A cross member is needed between the two beams of a mower's folding arm, to hold the outer end of the plate on which a belt-driven gearbox sits. Taking the gearbox's input axis as datum, the beams' inner faces are 278 mm to each side of its middle, the seat plate is 140 mm wide, 12 mm thick, has its top 109 mm below the axis and ends 215 mm out, two 10 mm ribs under it, 58 mm to each side of the middle, run on 50 mm further out with their top edges 132 mm below the axis, and a fixed shaft guard of 88 mm radius passes overhead at axis height from 194 to 265 mm out. The belt pulls the gearbox inward with about 5 kN at axis height, up to 169 mm from its middle towards one beam, the drive adds up to 330 Nm and the overhung weight about 70 Nm in the same sense; the arm swings, works outdoors, and 120 members are needed a year.

The seat hangs on one side of this member, so the main load is torsion, and a closed section suits it. It is rectangular S355 tube, 60 × 40 × 5 mm, sawn square to 556 mm and welded between the beams.

The tube lies flat. Its top is 92 mm below the axis, which clears the shaft guard by 4 mm, and the seat plate butts against its side within the 40 mm height. The seat's ribs are welded to its underside.

With its centre 112 mm below the axis, the belt adds 5 × 112 = 560 Nm, about 960 Nm in all. Half goes to each end: 480,000 / (2 × 55 × 35 × 5) = 25 MPa in shear. The belt also bends the tube sideways, across its 60 mm width. Taken as freely supported, with the pull 169 mm off the middle, the nearer beam carries 5,000 × (278 + 169) / 556 = 4,020 N. With a section modulus of 11,800 mm³ the stress is at most 4,020 × 278 / 11,800 = 95 MPa, well under the steel's yield of 355 MPa.

The part in CadQuery (millimetres):

```python
"""Cradle tube.

The origin is the tube's middle, 245 mm out from the gearbox's input axis and 112 mm below it;
z runs along that axis and x across the 60 mm width.
"""

import cadquery as cq

TUBE_Y = 310
ARM_W = 64
CRADLE_SECTION = (60, 40, 5)


def box_tube(w, h, wall, length):
    """Hollow section along z."""
    outer = cq.Workplane("XY").box(w, h, length).edges("|Z").fillet(2 * wall)
    bore = cq.Workplane("XY").box(w - 2 * wall, h - 2 * wall, length).edges("|Z").fillet(wall)
    return outer.cut(bore)


ARM_INNER = TUBE_Y - ARM_W / 2  # from the middle to a beam
CRADLE_TUBE = (*CRADLE_SECTION, 2 * ARM_INNER)

result = box_tube(*CRADLE_TUBE)
```
